On each hip of a walking toy, a flat leg link slides and rocks on this piece, which must guide it and keep it from coming off sideways. Taking the end face of a 5.2 mm plastic post as datum, the link's inner face runs at 0.1 mm and its outer face at 2.3; it has a fork 4.2 mm wide, widened to 6.2 in the outermost 0.8 mm, and the next moving part begins at 3.4 mm. The post has a ribbed push-fit bore for a 2.8 mm pin, 5.9 mm deep, a jammed foot presses the fork sideways with about 8 N, and the yearly need is 400,000.

Three diameters in line do the work. The neck is 4.0 mm, for 0.2 of play in the fork, and 1.6 long. It seats on the post and holds the rim 0.1 clear of the link's recess, whose floor lies at 1.5. The rim is 5.8 across and 1.3 thick, so it runs inside the 6.2 recess and ends at 2.9, half a millimetre short of the next part.

A 2.8 mm stem, 5.5 long, is pressed into the post. The fork bears 0.8 mm above the post on average, so the stem bends with 8 x 0.8 = 6.4 N mm, or 6.4 / 2.16 = 3 MPa.

It is an ABS moulding, as strength is no issue. A tapered 2 mm hole from the rim cores out the thick middle and stops 1.0 mm above the stem, which stays solid where it bends. Rim and stem have 0.3 lead-ins.

The part in build123d (millimetres):

```python
"""Guide ring. The link's fork slides on its neck and under its rim; x = 0 is the rim's inner face."""

import math
from build123d import *

DRAFT = 1.0
PLAY = 0.2  # running fits, on the diameter
LEAD = 0.3  # lead-in of pegs and sockets
GUIDE_D = 4.0
GUIDE_STEM = (2.8, 5.5)  # the ring's stem, pressed into the post
LINK_THICK = 2.2
RING_D = 5.8
RING_THICK = 1.3
RING_SUNK = 0.8
SIDE = Plane.YZ


def slope(degrees):
    return math.tan(math.radians(degrees))


def outline(points, plane, height=0.0):
    """A sketch through points (u, v) or (u, v, corner radius), at that height above the plane."""
    corners, turns = [plane.from_local_coords((p[0], p[1], height)) for p in points], []
    for k, corner in enumerate(corners):
        a, b = (corners[k - 1] - corner).normalized(), (corners[(k + 1) % len(corners)] - corner).normalized()
        radius, half = points[k][2] if len(points[k]) > 2 else 0, math.acos(a.dot(b)) / 2
        reach = radius / math.tan(half)
        turns.append((corner + a * reach, corner + (a + b).normalized() * (radius / math.sin(half) - radius), corner + b * reach))
    edges = []
    for turn, following in zip(turns, turns[1:] + turns[:1]):
        if (turn[0] - turn[2]).length > 1e-6:
            edges.append(Edge.make_three_point_arc(*turn))
        edges.append(Edge.make_line(turn[2], following[0]))
    return Face(Wire(edges))


def lathe(profile, at=(0, 0), plane=SIDE, mode=Mode.ADD):
    """Revolves a profile of (radius, height) about the plane's normal through at."""
    centre = plane.from_local_coords(at)
    return revolve(outline(profile, Plane(centre, plane.x_dir, -plane.y_dir)), Axis(centre, plane.z_dir), mode=mode)


def peg(at, d, start, end, plane=SIDE, draft=0.0, lead=0.0, mode=Mode.ADD):
    """A round peg of diameter d at its free end, with a lead-in there."""
    way, r = math.copysign(1, end - start), d / 2
    tip = [(r, end - way * lead), (r - lead, end)] if lead else [(r, end)]
    return lathe([(0, start), (r + abs(end - start) * slope(draft), start), *tip, (0, end)], at, plane, mode)


def hole(at, d, mouth, floor, plane=SIDE, draft=0.0, lead=0.0):
    """A round hole of diameter d at its floor, with a lead-in at its mouth."""
    way, wide = math.copysign(1, floor - mouth), d / 2 + abs(floor - mouth) * slope(draft)
    rim = [(wide + lead, mouth), (wide, mouth + way * lead)] if lead else [(wide, mouth)]
    return lathe([(0, mouth), *rim, (d / 2, floor), (0, floor)], at, plane, Mode.SUBTRACT)


neck, (stem_d, stem) = LINK_THICK - RING_SUNK + PLAY, GUIDE_STEM
with BuildPart() as ring:
    peg((0, 0), RING_D, 0, RING_THICK, lead=LEAD)
    peg((0, 0), GUIDE_D, 0, -neck)
    peg((0, 0), stem_d, -neck, -neck - stem, lead=LEAD)
    hole((0, 0), GUIDE_D - 2, RING_THICK, 1 - neck, draft=DRAFT, lead=0.5)

result = ring.part
```
